Please design the blade that cuts double-sided tape inside a taping head. It is a wear part; first fit is 100 a year.

Datum: the chute wall's tape face is x = 0, with the cut toward +x; the arm's face is z = 0.
- The holder has M3 threads at x = -31.5, z = 8 and 26, when back. Its seat lies in one plane with the anvil's shearing face. It moves 10 mm with up to 188 N.
- At rest the edge must stay behind x = 0.
- Tape is 0.6 mm thick, at x = 0 to 0.6 and z = 5 to 20, later to 30. The anvil's edge is at x = 1.5.
- Between z = 0 and 4 the anvil has a guide horn reaching back to x = -4.5. The blade must always overlap it.
- Free width is z = 0 to 37.

The strip's cut tail should be turned away from the anvil.

A square edge would have to shear 15 x 0.6 = 9 mm² at once. I slant it by 3 mm over the 31 mm width, so that only about 1.9 mm² is cut at a time.

The longer side, 38 mm, runs next to the arm. At rest it stops 0.5 mm behind the chute wall and already lies nearly 4 mm over the horn, so edge never meets edge. The shorter side, 35 mm, still ends 6.5 mm past the wall after the stroke. The 31 mm width spans z = 1.5 to 32.5 and so covers the wider tape too.

One face is flat, for holder and anvil. The other has a 25° bevel, which pushes the strip's tail away.

The blade is laser-cut from O1 gauge plate, hardened to 60 HRC, then ground on both faces to 1.5 mm and on the bevel. Two 3.4 mm holes, 18 mm apart, take the M3 screws.

CAD program (CadQuery, mm):

```python
"""Blade. Its flat side, z = 0, slides on the anvil; the slanted edge shears the tape from the horn's side, and the bevel turns the strip's tail away.
With the blade back, the origin here is at the brief's x = -38.5, z = 17, in the shearing plane. x runs as in the brief, y along the brief's z,
and z away from the anvil."""

from math import atan2, degrees
import cadquery as cq

def row(count, pitch, middle=0):
    return [middle + (k - (count - 1) / 2) * pitch for k in range(count)]


CLEARANCE = {3: 3.4, 4: 4.5, 5: 5.5, 6: 6.6, 8: 8.2, 10: 10.5}
BLADE_T, BLADE_W, BLADE_L, BLADE_SHEAR, BLADE_BEVEL, BLADE_HOLES = 1.5, 31, 38, 3, 25, [(7, y) for y in row(2, 18)]
BLADE_EDGE = [(BLADE_L, -BLADE_W / 2), (BLADE_L - BLADE_SHEAR, BLADE_W / 2)]

blade = (
    cq.Workplane("XY")
    .polyline([(0, -BLADE_W / 2), *BLADE_EDGE, (0, BLADE_W / 2)])
    .close()
    .pushPoints(BLADE_HOLES)
    .circle(CLEARANCE[3] / 2)
    .extrude(BLADE_T)
)
bevel = (
    cq.Workplane("XY", origin=(*BLADE_EDGE[1], 0))
    .transformed(rotate=(0, 0, degrees(atan2(BLADE_SHEAR, BLADE_W))))
    .transformed(rotate=(0, BLADE_BEVEL, 0))
    .rect(3 * BLADE_W, 3 * BLADE_W)
    .extrude(BLADE_W)
)

result = blade.cut(bevel)
```
